The lifting carriage of a storage crane is guided sideways by rollers that run between two vertical rails. A bar across the carriage holds two of them.

Measure from the carriage's middle and from the rollers' axis.

- The carriage's side plates are 162.5 mm from the middle, and the bar joins them.
- The rollers' axes are 70 mm either side. Each stud is M20 x 1.5 with an eccentric collar, 24 mm across and 18 mm long, that must be free to turn for setting. Behind it come a washer, 25 x 39 x 4 mm, and a nut.
- A fitter must be able to take a roller out along the rail, toward the carriage's nearer end, with the mast in place.
- Load: 4 kN sideways on one roller, 17.5 mm in front of the bar's face.
- 80 a year, two in each carriage, one of them upside down.

A roller trapped between bar and mast can't be drawn out along its stud; it has to leave sideways. So each seat is a slot of 24.2 mm, open at the bar's edge. With the nut loosened, roller and stud slide out together. The 39 mm washer spans the slot.

The bar is laser-cut from 15 mm S235 and welded between the side plates, 325 mm long. The thickness follows from the collar. Bar and washer make 19 mm, 1 mm more than the collar, so the nut clamps the bar and the collar can still be turned.

The open slot leaves only the metal beyond the roller, so the bar is 70 mm high, with 33 mm left there. Under 4 kN the offset from the bar's face, the offset from the roller's axis and the direct pull add up to about 130 MPa at most, against a yield of 235.

The model, in FreeCAD:

```python
"""Roller bar. Its slots open toward the carriage's nearer end, so that the side rollers slide out along the mast"""

import FreeCAD as App
import Part
from FreeCAD import Vector

TRACK_IN = 96
SIDE_T = 15
SIDE_IN = 162.5
ROLLER_D = 52
ECCENTRIC = (24, 18)
ROLLER_SEAT = ECCENTRIC[0] + 0.2
SIDE_ROLLER_Y = TRACK_IN - ROLLER_D / 2


def slot(y, width, bottom):
    """A slot through the bar, from bottom up to a round end centred at z = 0."""
    r = width / 2
    arc = Part.Arc(Vector(0, y + r, 0), Vector(0, y, r), Vector(0, y - r, 0)).toShape()
    sides = Part.makePolygon([
        Vector(0, y - r, 0),
        Vector(0, y - r, bottom),
        Vector(0, y + r, bottom),
        Vector(0, y + r, 0),
    ])
    return Part.Face(Part.Wire([arc] + sides.Edges)).extrude(Vector(SIDE_T, 0, 0))


bar = Part.makeBox(SIDE_T, 2 * SIDE_IN, 45 + 25, Vector(0, -SIDE_IN, -25))
for y in (-SIDE_ROLLER_Y, SIDE_ROLLER_Y):
    bar = bar.cut(slot(y, ROLLER_SEAT, -50))

result = bar
Part.show(result)
```
